- Job: the last stop of a robot's swivel axis. A dog under the turret pushes this piece along a guide block onto a buffer, so the turret can turn just over half a turn either way.
- Datum: the guide's floor, at its middle, 277 mm from the swivel axis.
- Guide: channel 43.6 mm wide and 216 long, walls 88 high. Each wall has a slot 16.3 high and 206 long, centred 15 above the floor, to keep the piece upright.
- Buffers: faces 58 mm either side of the middle, from 32 to 88 above the floor.
- Dog: about 36 mm wide, its lower edge 92 above the floor. It must bring this piece onto the buffer 1.5° to 2° past the half turn; the buffer then gives under the load.
- Turret underside: 125 above the floor.
- Load: 21 kN from the dog, either way. A crash at speed should bend this piece, not break it.
- Indoors, 300 a year.

The piece has to slide, stay upright under a push well above its guide, and give way without snapping. I mill it from S355 plate, leave it soft and zinc plate it.

It is an inverted T, 43 mm wide, with 0.3 mm of play on each side of the channel. The upright is 32 mm thick. With the buffer just touched, the dog's middle is 58 − 32 − 18 = 8 mm past centre, or 1.7°. At 121 mm high it overlaps the dog by 29 and clears the turret by 4.

The foot is 80 long and 28 high, so it passes under the buffers. Two reamed 16 mm holes, 52 apart, take pins that run in the slots and carry the tipping moment. Until it meets the buffer, the piece is pushed 106 mm up and held upright by the foot's leading edge and the trailing pin, 64 mm apart. It jams if friction passes about 64 / (2 × 106) = 0.3, which dry steel can, so the foot, pins and slots must be greased.

The dog pushes about 46 mm above the buffer's middle: 21 kN × 46 mm = 970 N·m. On the 43 × 32 section that is about 130 MPa, so normal stops don't bend it. A 9 mm radius eases the upright into the foot.

The part in CadQuery (millimetres):

```python
"""Stop pawl, drawn on its side: x runs along the guide from its middle, y up from its floor, z across the channel from one flank of the piece."""

import cadquery as cq

PAWL_WIDE = 43
PAWL_THICK = 32
PAWL_HIGH = 121
PAWL_FOOT = (40, 28)
PAWL_PIN, PAWL_PINS = 16, [(-26, 15), (26, 15)]
PAWL_SIDE = [(PAWL_FOOT[0], 0), PAWL_FOOT, (PAWL_THICK / 2, PAWL_FOOT[1]), (PAWL_THICK / 2, PAWL_HIGH)]
STOP_PAWL = [*PAWL_SIDE, *[(-u, v) for u, v in PAWL_SIDE[::-1]]]

part = cq.Workplane("XY").polyline(STOP_PAWL).close().extrude(PAWL_WIDE)

# roots of the stem, corners of the foot, corners of the tip
roots = cq.selectors.BoxSelector(
    (-PAWL_THICK / 2 - 1, PAWL_FOOT[1] - 1, 0),
    (PAWL_THICK / 2 + 1, PAWL_FOOT[1] + 1, PAWL_WIDE),
)
part = part.edges("|Z").edges(roots).fillet(9)
part = part.edges("|Z and (<X or >X)").fillet(2)
part = part.edges("|Z and >Y").fillet(3)

part = (
    part.faces(">Z")
    .workplane(origin=(0, 0, PAWL_WIDE))
    .pushPoints(PAWL_PINS)
    .hole(PAWL_PIN)
)

result = part
```
